To keep a long welded box beam from losing its shape, cross walls are set inside it, 280 a year in all. The beam's inside is 390 mm wide and 190 high, with weld seams along its corners. Two carriages hang in front and twist it with about 270 N m. Cables up to 10 mm thick run the beam's length, their axes 37 mm above its inner floor, spread from 98 mm in front of its centre to 108 mm behind. An edge clip that adds 2 mm will protect them where they cross each wall.

The wall has to fill the section and still let the cables by, so it is a frame: a plate of 390 x 190 mm with a window of 310 x 130.

That leaves a rim 30 mm high below, or 32 with the clip, just under the cables' lowest surface at 37 − 5 = 32 mm. They lie on the clip instead of sagging onto a cut edge. The window reaches 155 mm to each side of the centre, well past the outermost cable. Its corners have a 30 mm radius, which keeps the frame stiff where racking bends it most.

The outer corners are cut off by 8 mm to clear the beam's seams. Plate of 5 mm S235 welds well to walls of like thickness, and the laser cuts outline and window together, with nothing left to machine.

CAD program (CadQuery, mm):

```python
"""Diaphragm, drawn flat about its middle: x points to the beam's back, y up and z along the beam; y = 0 lies 95 above the beam's inner floor."""

import cadquery as cq

BEAM_W, BEAM_H, BEAM_T = 400, 200, 5  # depth and wall
DIAPHRAGM_RIM = 30

BEAM_IN_W, BEAM_IN_H = BEAM_W - 2 * BEAM_T, BEAM_H - 2 * BEAM_T

window = (
    cq.Workplane("XY")
    .box(BEAM_IN_W - 80, BEAM_IN_H - 2 * DIAPHRAGM_RIM, BEAM_T)
    .edges("|Z")
    .fillet(30)
)

plate = (
    cq.Workplane("XY")
    .box(BEAM_IN_W, BEAM_IN_H, BEAM_T)
    .edges("|Z")
    .chamfer(8)
    .cut(window)
)

result = plate
```
